Inside a remote-controlled carrier, the low-voltage electronics sit together on one carrier that can be lifted out. Design that carrier. Positions are from its middle, x forward and y left, in mm.

- Below: six rubber mounts with M6 threads, at x ±80 and y -170, 0 and 170.
- On top: a controller board, 110 × 90, centred on (0, -85), held 9 above the surface by six M3 screws at (±50, ±40) and (0, ±24) from its own centre.
- A converter centred on (-5, 110), two M4 screws 104 apart along x. It sheds up to 30 W through its foot.
- A radio receiver centred on (25, 25), two M4 screws 56 apart along x.
- The units weigh under 1 kg together, but the vehicle shakes. No one can reach underneath once it is fitted.
- The bay is 240 along x and 500 along y. Dry. 120 a year.

The converter's 30 W has to spread, and all the units can stand on one level, so I choose a flat aluminium plate. It is 5052-H32, 200 × 380 × 3 mm, laser cut with no bends. That leaves about 20 mm at front and rear of the bay and 60 at each side for cables.

Nobody can hold a nut underneath, so the units' threads are pressed into the plate beforehand. The converter and radio get M4 clinch nuts in 5.4 mm holes. The board gets six M3 standoffs in 4.2 mm holes, which also set its 9 mm of height. Two of them stand near the board's middle and support it against shaking.

The six mounts take M6 screws from above through 6.6 mm holes, so the deck comes out with its units still on it. The corners are rounded to 8 mm.

The model, in FreeCAD:

```python
"""Deck."""

import FreeCAD as App
import Part
from FreeCAD import Vector

DECK = (200, 380, 3)
DECK_FEET = [(x, y) for x in (-80, 80) for y in (-170, 0, 170)]
BOARD_AT = (0, -85)
BOARD_SCREWS = [(x, y) for x in (-50, 50) for y in (-40, 40)] + [(0, -24), (0, 24)]
CONVERTER_AT, CONVERTER_SCREWS = (-5, 110), [(-52, 0), (52, 0)]
RADIO_AT, RADIO_SCREWS = (25, 25), [(-28, 0), (28, 0)]
CLEARANCE = {3: 3.4, 4: 4.5, 5: 5.5, 6: 6.6, 8: 9, 10: 11, 16: 17}
CLINCH = {4: (5.4, 7.9, 2), 5: (6.4, 8.7, 2), 6: (8.7, 11, 4)}  # shank, body, height


def holes(spots, d, depth):
    """Holes that reach so far to both sides of the plane."""
    return [Part.makeCylinder(d / 2, 2 * depth, Vector(x, y, -depth)) for x, y in spots]


def block(size, at=(0, 0, 0), radius=2):
    """A block with round upright edges that stands on the point."""
    corner = Vector(*at) - Vector(size[0] / 2, size[1] / 2, 0)
    box = Part.makeBox(size[0], size[1], size[2], corner)
    upright = [e for e in box.Edges if e.BoundBox.ZLength > size[2] / 2]
    return box.makeFillet(radius, upright)


def shifted(at, spots):
    return [(at[0] + x, at[1] + y) for x, y in spots]


DECK_NUTS = shifted(CONVERTER_AT, CONVERTER_SCREWS) + shifted(RADIO_AT, RADIO_SCREWS)

part = block(DECK, radius=8)
part = part.cut(holes(DECK_FEET, CLEARANCE[6], DECK[2]))
part = part.cut(holes(DECK_NUTS, CLINCH[4][0], DECK[2]))
part = part.cut(holes(shifted(BOARD_AT, BOARD_SCREWS), 4.2, DECK[2]))

result = part
Part.show(result)
```
